We need a small seat for the fixed end of a piezo stack, 300 a year. The stack is 5 x 5 mm and 9 long, with a flat ceramic end to which the seat is glued. From the other side a fine screw with a hardened ball of 1 mm radius presses on the stack's axis. The force reaches about 150 N, and the screw turns against the seat while the preload is set.

The seat has to keep the ball on the axis and pass no bending into the ceramic, which cracks easily. Stack, seat and a 2 mm cap at the far end are lowered together into a bay 12.8 mm long and 8 mm wide. Dry air, -20 to 80 °C, no grease.

A ball in a cone centres itself and can tilt, so the screw can't bend the ceramic. The cone is a plain 120° drill point with a 2 mm mouth. The R1 ball touches it on a ring of 0.5 mm radius, well inside the mouth, and so small a ring keeps the friction torque low as the screw turns.

About 150 N on that thin ring calls for a hard seat: stainless steel 420, turned in one chucking so that rim and cone share an axis, then hardened to 52 HRC. The face that meets the stack is ground last, because hardening can warp it and the ceramic needs flat support.

The disc is 5 mm across, the same as the stack, so a V-block lines the two up during gluing. At 1.5 mm thick it leaves 0.9 mm of steel under the cone's tip, and 0.3 mm of play for lowering the set into the bay.

The part in FreeCAD (millimetres):

```python
"""Seat pad."""

import FreeCAD as App
import Part
from FreeCAD import Vector
from math import radians, tan

STACK_W = 5
PAD_D = STACK_W  # so that a V-block centres pad and cap on the stack while they are glued
PAD_SEAT = (2, 120)  # drill point: diameter, angle
PAD_T = 1.5  # whole thickness, cone included
PAD_SEAT_DEPTH = PAD_SEAT[0] / 2 / tan(radians(PAD_SEAT[1] / 2))

pad = Part.makeCylinder(PAD_D / 2, PAD_T)
seat = Part.makeCone(0, PAD_SEAT[0] / 2, PAD_SEAT_DEPTH, Vector(0, 0, PAD_T - PAD_SEAT_DEPTH))

result = pad.cut(seat)
Part.show(result)
```
